This is the right-hand wall of a benchtop robot's base, 580 mm long, between a tray 17 mm above the bench and deck level at 120 mm. Measure from its front end, with heights from the bench. Three cross members, 19 mm wide, meet its inner face at 9.5, 290 and 570.5 mm; each has M6 threads at heights 73 and 91 and a 4 mm dowel at 82. A gantry column, 90 mm deep and centred at 510, stands against the outer face, with M6 clearance holes 30 mm either side of centre at heights 38 and 90 and slip holes for two 4 mm dowels. Hurrying the head puts about 9 N m on that joint, tipping it sideways. Deck planks need side screws at height 102.5, in line with the cross members. Tray, rear panel and two mains cable clips also fix here. We need 300 a year.

A long wall with fixings on every side suits a hollow extrusion, sawn to 580 mm and drilled in a jig. I use 6063-T6, 25 mm wide and 103 mm high, with 4 mm side walls.

The metal goes where the column bolts are: solid webs at heights 38 and 90 give M6 threads 16 mm deep. The 9 N m over 52 mm is 173 N, or 87 N a bolt, which is little. Two dowels are pressed beside the bolts to set the column's place.

The cross members' M6 heads drop through 11 mm counterbores, 21 mm deep, and bear on the inner wall. They therefore need only short screws and stay below the outer face. Slip holes in the inner face take the cross members' dowels.

The bottom is 8 mm thick for the tray's M4 threads. The clips' threads go through the inner wall. A T-slot runs along the top.

The part in CadQuery (millimetres):

```python
"""Right side member."""

import math
import cadquery as cq

PITCH = {3: 0.5, 4: 0.7, 5: 0.8, 6: 1.0}
CLEAR = {3: 3.4, 4: 4.5, 5: 5.5, 6: 6.6, 8: 9}
COUNTERBORE = {3: 6, 4: 8, 5: 9.5, 6: 11}
LEAD_IN, PRESS, SLIP = 0.5, 0.02, 0.02
DOWEL_D, DOWEL_IN, DOWEL_OUT = 4, 7, 5  # ISO 2338: pressed into one piece, a slip fit in the other
DECK_L = 580
DECK = 120
BASE_Z = 17
SIDE_W, SIDE_WALL, SIDE_WEBS, SIDE_VOIDS = 25, 4, (38, 90), ((25, 32), (44, 78), (98, 107))  # walls and webs
CROSS_W = 19.05
CROSS_Y = (CROSS_W / 2, DECK_L / 2, DECK_L - CROSS_W / 2)
CROSS_BOLTS_Z, CROSS_DOWEL_Z = (73, 91), 82
HATCH_SCREW_Z = 102.5
TRAY_SIDE_Y = (20, 200, 380, 560)
MAINS_CLIPS = [(130, 50), (430, 50)]
COLUMN_D = 90
COLUMN_FRONT = 465
COLUMN_Y = COLUMN_FRONT + COLUMN_D / 2
COLUMN_BOLTS = [(y, z) for y in (-30, 30) for z in SIDE_WEBS]
COLUMN_DOWELS = list(zip((-18, 18), SIDE_WEBS))


def about(centre, spots):
    return [(centre[0] + a, centre[1] + b) for a, b in spots]


def both(half):
    """An outline and its mirror image in the first coordinate."""
    return half + [(-a, b) for a, b in reversed(half)]


def bored(places, d, depth, lead_in=LEAD_IN):
    """A fitting bore with its lead-in."""
    return places.cskHole(d, d + 2 * lead_in, 90, depth)


def tapped(places, m, depth):
    """Blind threads, drilled three pitches deeper."""
    core, end = (m - PITCH[m]) / 2, depth + 3 * PITCH[m]
    tip = end + core * math.tan(math.radians(31))
    hole = (
        cq.Workplane("XZ")
        .polyline([(0, 0), (m / 2, 0), (m / 2, -depth), (core, -depth), (core, -end), (0, -tip)])
        .close()
        .revolve(360, (0, 0, 0), (0, 1, 0))
        .val()
    )
    return places.eachpoint(lambda loc: hole.moved(loc), True)


def side_section():
    mid = SIDE_W / 2
    slot = [(mid + a, DECK - b) for a, b in both([(4, 0), (4, 3), (7, 3), (7, 9)])]
    section = cq.Workplane("XZ").polyline([(0, BASE_Z), (SIDE_W, BASE_Z), (SIDE_W, DECK), *slot, (0, DECK)]).close()
    for z0, z1 in SIDE_VOIDS:
        section = section.moveTo(mid, (z0 + z1) / 2).rect(SIDE_W - 2 * SIDE_WALL, z1 - z0)
    return section


HATCH_SCREWS = [(y, HATCH_SCREW_Z) for y in CROSS_Y]

outer = cq.Workplane("YZ", origin=(SIDE_W, 0, 0))  # looks toward +X, places are (y, z)
inner = cq.Workplane("ZY")  # looks toward -X, places are (z, y)
end_face = cq.Workplane("ZX", origin=(0, DECK_L, 0))  # looks toward +Y, places are (z, x)
underside = cq.Workplane("XY", origin=(0, 0, BASE_Z))

member = side_section().extrude(-DECK_L)
member = (
    member.copyWorkplane(outer)
    .pushPoints([(y, z) for y in CROSS_Y for z in CROSS_BOLTS_Z])
    .cboreHole(CLEAR[6], COUNTERBORE[6], SIDE_W - SIDE_WALL)
)
member = bored(
    member.copyWorkplane(inner).pushPoints([(CROSS_DOWEL_Z, y) for y in CROSS_Y]),
    DOWEL_D + SLIP,
    DOWEL_OUT + 0.7,
)
member = member.cut(tapped(outer.pushPoints(about((COLUMN_Y, 0), COLUMN_BOLTS)), 6, 16))
member = bored(
    member.copyWorkplane(outer).pushPoints(about((COLUMN_Y, 0), COLUMN_DOWELS)),
    DOWEL_D - PRESS,
    DOWEL_IN + 1,
)
member = member.copyWorkplane(outer).pushPoints(HATCH_SCREWS).hole(CLEAR[4])
member = (
    member.copyWorkplane(underside)
    .pushPoints([(SIDE_W / 2, y) for y in TRAY_SIDE_Y])
    .circle(4 / 2)
    .cutBlind(8)
)
member = member.cut(tapped(end_face.pushPoints([(SIDE_WEBS[0], SIDE_W / 2)]), 4, 10))

result = member.copyWorkplane(inner).pushPoints([(z, y) for y, z in MAINS_CLIPS]).hole(4, SIDE_WALL)
```
